Liquid leaves a drone's spray tank through this fitting, at about 2 L/min and under a head of no more than 0.025 bar. Heights count downward from the outer face of the tank's flat floor, which is 2.6 mm of HDPE with a 24 mm hole. From inside the tank, a strainer screws in with an M16 x 1.5 thread, 9 mm long, under a 20 mm flange. From below comes a hose elbow with the same thread, 6 mm long, whose 22 mm body seals on a flat face. The joint with the tank must stay tight under vibration, hose pull and crop chemicals. 200 will be made each year.

HDPE is hard to glue, but it welds well to itself. I therefore make the fitting from HDPE too and keep it fully round, so that it can be spin-welded. At 200 a year it is turned from rod without tooling.

A 24 mm spigot, 2.6 mm long, centres it in the hole and ends flush with the tank's inner face. The 40 mm flange gives a weld ring of π/4 x (40² - 24²) = 804 mm² and is 6 mm thick to resist the hose's pull.

Below it, a 26 mm boss ends 16 mm down, with 5 mm of wall round the bore. Its flat end supports the elbow's whole 22 mm sealing face. The M16 bore runs right through, 18.6 mm long. Strainer and elbow take 15 mm of it, so they can't meet before they seat.

CAD program (CadQuery, mm):

```python
"""Tank outlet."""

import cadquery as cq

LEAD = 0.5  # lead-in chamfer
TANK_WALL = 2.6
OUTLET_D = 24
OUTLET_FLANGE = (40, 6)
OUTLET_THREAD = (16, 1.5)
TANK_OUTLET = [(OUTLET_THREAD[0] / 2, -TANK_WALL), (OUTLET_D / 2 - LEAD, -TANK_WALL), (OUTLET_D / 2, LEAD - TANK_WALL), (OUTLET_D / 2, 0), (OUTLET_FLANGE[0] / 2, 0),
               (OUTLET_FLANGE[0] / 2, OUTLET_FLANGE[1]), (13, OUTLET_FLANGE[1]), (13, 16), (OUTLET_THREAD[0] / 2, 16)]

result = cq.Workplane("XZ").polyline(TANK_OUTLET).close().revolve(360, (0, 0, 0), (0, 1, 0))
```
